- Where: underneath the cast base of a bench-top robot arm. It covers the hatch through which the base's wiring is reached.
- Datum: the base's standing face is z = 0, and the base lies above it. The base stands on a flat plate, so nothing may hang below z = 0.
- Seat: a flat face at z = 3.5, in a recess 108 mm across. The hatch is 84 mm wide.
- The seat has an O-ring of 1.5 mm cord in a groove 1.2 mm deep, between radii 44.75 and 46.75 mm.
- Six M3 threads in the seat, on a 101 mm circle, 60° apart.
- Load: the squeezed ring only. Damp may creep under the base.
- 600 a year.

A flat cover with six holes needs no tool at 600 a year: it is laser-cut from sheet. Stainless 304 needs no paint in the damp, and its rolled surface seals against the O-ring as it is.

Height decides the thickness. A button-head M3 is about 1.65 mm high; with a 1.5 mm sheet that makes 3.15 mm in a recess of 3.5, so the heads stay clear of the plate below.

The disc is 107.4 mm across, 0.3 mm smaller a side than its recess. Six holes of 3.4 mm match the threads and leave 1.5 mm of sheet outside them. The screws lie outside the O-ring, so their holes need no seals. The groove is in the casting, which leaves the lid flat on both sides; it can go in either way up.

The part in FreeCAD (millimetres):

```python
"""Base lid. Its lower face is z = 0 here; in place it lies 2 mm above the base's standing face."""

import math

import FreeCAD as App
import Part
from FreeCAD import Vector

CLEAR = {2: 2.4, 2.5: 2.9, 3: 3.4, 4: 4.5, 5: 5.5, 8: 9}
LID = {"r": 54, "t": 1.5, "screw_r": 50.5, "screw": (3, 6)}  # under the base


def even(count, start=0):
    return [start + k * 360 / count for k in range(count)]


def circle_of(r, angles, z=0):
    return [Vector(r * math.cos(math.radians(a)), r * math.sin(math.radians(a)), z) for a in angles]


LID_ANGLES = even(6, 30)

lid = Part.makeCylinder(LID["r"] - 0.3, LID["t"])
holes = [
    Part.makeCylinder(CLEAR[LID["screw"][0]] / 2, LID["t"] + 2, p)
    for p in circle_of(LID["screw_r"], LID_ANGLES, -1)
]
lid = lid.cut(holes)

result = lid
Part.show(result)
```
